- Guides a slide-in battery in a low vehicle, stops it at the far end, and carries controls above it.
- Datum: the battery's centre line on the steel floor, x inward from its front face.
- Battery: 170 wide, 100 high, 380 long, 11.8 kg. It slides on the floor and is bolted to it at the front.
- It enters by hand, without tools, through an opening 177 wide and 118 high.
- A foam pad 10 mm thick is to press it against its bolt, over the last 3 mm only.
- On top: a controller (two M4, 142 apart), a fuse box (two M4, 78 apart), a circuit board (four M3, 120 x 70 apart) and two power sockets (two M3 each, 16 apart). The cover is 191 mm above the floor.
- Walls stand 114 and 111 mm to either side of the centre line.
- Cable holes of 16 mm come up through the floor beside the battery: at x 141 on one side, 104 out, and at x 163 on the other, 99 out.
- The floor is 6 mm thick and has four M5 threads for the bay: at x 70 and 320, 97 out on both sides.
- The battery warms in use. 200 a year.

The floor already carries the battery, so the bay needs only two walls and a roof: one sheet of 2 mm S235, laser-cut, folded and zinc-plated.

Inside it is 172 x 103 mm, 1 mm free on each side and 3 above. The mouth has tabs on both walls and the roof, 18 mm long and turned out by 20 degrees, so the battery finds its way in by hand.

At the far end a tab 120 mm wide folds down from the roof. It stands 7 mm behind the battery, so the 10 mm pad on it is squeezed by 3.

The roof lies 105 mm above the floor and leaves 86 mm below the cover. Clinched studs and standoffs hold the controls, so no screw tip reaches down to the battery.

Feet reach 106 mm out on both sides and take four M5 screws. Each is notched round its cable hole. Three openings of 50 x 56 mm in each wall let the heat out.

CAD program (FreeCAD, mm):

```python
"""Battery bay."""

import math

import FreeCAD as App
import Part
from FreeCAD import Vector

UP = Vector(0, 0, 1)
LEFT = Vector(1, 0, 0)
REAR = Vector(0, 1, 0)
SIDES = (1, -1)  # both ways along an axis
XZ = App.Rotation(Vector(1, 0, 0), 90)
YZ = App.Rotation(Vector(1, 1, 1), 120)


def grid(x, y):
    return [(i * x, j * y) for i in SIDES for j in SIDES]


def around(radius, angles):
    return [(radius * math.cos(math.radians(a)), radius * math.sin(math.radians(a))) for a in angles]


def moved(points, origin):
    return [(origin[0] + x, origin[1] + y) for x, y in points]


CLEAR = {3: 3.4, 4: 4.5, 5: 5.5, 6: 6.6, 8: 9, 10: 11, 12: 13.5}
CLINCH = {3: (4.2, 6.3, 1.5), 5: (6.4, 8.7, 2)}  # hole, body and height of a self-clinching nut
SKIN = 2
HATCH_Y = -207.5
FRONT_HOLE_AT = (-54, -312)
READER_HOLE_AT = (-32, -108)
BATTERY_X, BATTERY_L, BATTERY_W, BATTERY_H = -195, 380, 170, 100
PAD, PAD_SQUEEZE = (25, 16, 10), 3  # on the bay's end tab: it holds the battery against its bolt, and is pressed only over the last 3
BAY_W, BAY_H, BAY_FLANGE, BAY_TAB = BATTERY_W + 2 + SKIN, BATTERY_H + 3 + SKIN, 106, (120, 40)
BAY_END_X = BATTERY_X + BATTERY_L + PAD[2] - PAD_SQUEEZE
FLARE_L, FLARE_ANGLE, WALL_FLARE, ROOF_FLARE = 18, 20, (12, 81), (28, 50)  # lead-in tabs at the bay's mouth: where each starts, and its width
BAY_SCREWS = [(x, HATCH_Y + s * 97) for x in (-125, 125) for s in SIDES]
PLUG_X = -178
PLUG_ROWS = (-214, -268)
PLUG_HOLES = [(12, 0), (28, 0)]
PLUG_STUDS = [p for y in PLUG_ROWS for p in moved(PLUG_HOLES, (PLUG_X, y))]
FUSE_AT = (-45, -269)
FUSE_HOLES = [(-39, 0), (39, 0)]
CONTROLLER_AT = (-42, -204)
CONTROLLER_HOLES = [(-71, 0), (71, 0)]
BOARD_AT = (108, -220)
BOARD_HOLES = grid(60, 35)
SHELF_STUDS = moved(FUSE_HOLES, FUSE_AT) + moved(CONTROLLER_HOLES, CONTROLLER_AT)


def bent(plane, thickness, radius, *points):
    """The section of a sheet whose middle runs through the points, with this inside radius."""
    points = [Vector(x, y, 0) for x, y in points]
    directions = [(b - a).normalize() for a, b in zip(points, points[1:])]
    r = radius + thickness / 2
    middle = [(points[0], directions[0])]  # points and directions; each bend has a start, a middle and an end
    for p, u, v in zip(points[1:], directions, directions[1:]):
        half = u.getAngle(v) / 2
        setback = r * math.tan(half)
        middle += [
            (p - u * setback, u),
            (p + (v - u).normalize() * (r / math.cos(half) - r), (u + v).normalize()),
            (p + v * setback, v),
        ]
    middle.append((points[-1], directions[-1]))

    left, right = [[p + Vector(-d.y, d.x, 0) * (s * thickness / 2) for p, d in middle] for s in SIDES]
    right.reverse()
    edges = []
    for side, other in ((left, right), (right, left)):
        for i in range(0, len(side), 3):
            edges.append(Part.LineSegment(side[i], side[i + 1]).toShape())
            if i + 3 < len(side):
                edges.append(Part.Arc(side[i + 1], side[i + 2], side[i + 3]).toShape())
        edges.append(Part.LineSegment(side[-1], other[0]).toShape())
    section = Part.Face(Part.Wire(edges))
    return section.transformed(plane.toMatrix())


SHELF_HOLES = {d: moved(points, (0, -HATCH_Y)) for d, points in ((4, SHELF_STUDS), (3, PLUG_STUDS), (CLINCH[3][0], moved(BOARD_HOLES, BOARD_AT)))}


def flare(plane, middle):
    """The section of a lead-in tab, on the wall whose middle lies at that height of the plane."""
    root = (BATTERY_X - SKIN, middle)
    return bent(plane, SKIN, SKIN, (BATTERY_X, middle), root, *moved(around(FLARE_L, [180 - math.copysign(FLARE_ANGLE, middle)]), root))


def rounded_block(x, z, width, height, radius, start, length):
    """A block along y, centred on x and z, with its long edges rounded."""
    block = Part.makeBox(width, length, height, Vector(x - width / 2, start, z - height / 2))
    return block.makeFillet(radius, [e for e in block.Edges if e.BoundBox.YLength > length / 2])


def make_battery_bay():
    """A tunnel that guides the battery, stops it with a tab, and carries the controls on its roof.

    The floor is z = 0 and the battery's centre line y = 0, but x = 0 lies 195 mm inward from the battery's front face.
    The points listed above have the same x, but there the centre line is y = HATCH_Y.
    """
    y, low, high, end = BAY_W / 2, SKIN / 2, BAY_H - SKIN / 2, BAY_END_X - 2 * SKIN
    tunnel = bent(
        App.Placement(Vector(BATTERY_X, 0, 0), YZ), SKIN, SKIN,
        (-BAY_FLANGE, low), (-y, low), (-y, high), (y, high), (y, low), (BAY_FLANGE, low),
    ).extrude(LEFT * (end - BATTERY_X))
    tab = bent(
        App.Placement(Vector(0, -BAY_TAB[0] / 2, 0), XZ), SKIN, SKIN,
        (end, high), (BAY_END_X + low, high), (BAY_END_X + low, BAY_H - BAY_TAB[1]),
    ).extrude(REAR * BAY_TAB[0])
    flares = [flare(App.Placement(Vector(0, 0, WALL_FLARE[0]), App.Rotation()), s * y).extrude(UP * WALL_FLARE[1]) for s in SIDES]
    flares.append(flare(App.Placement(Vector(0, ROOF_FLARE[0], 0), XZ), high).extrude(REAR * ROOF_FLARE[1]))
    bay = tunnel.multiFuse([tab] + flares).removeSplitter()

    cuts = []
    for (x, _), start in ((FRONT_HOLE_AT, -BAY_FLANGE), (READER_HOLE_AT, 0)):  # cable notches
        cuts.append(rounded_block(x, 0, 24, 44, 5, start, BAY_FLANGE))
    for x in (-125, 55, 125):  # vents
        cuts.append(rounded_block(x, BAY_H / 2, 50, 56, 10, -BAY_FLANGE, 2 * BAY_FLANGE))
    holes = [(CLEAR[5], moved(BAY_SCREWS, (0, -HATCH_Y)))] + list(SHELF_HOLES.items())
    for d, points in holes:
        for px, py in points:
            cuts.append(Part.makeCylinder(d / 2, BAY_H + 2, Vector(px, py, -1)))
    return bay.cut(cuts).removeSplitter()


result = make_battery_bay()
Part.show(result)
```
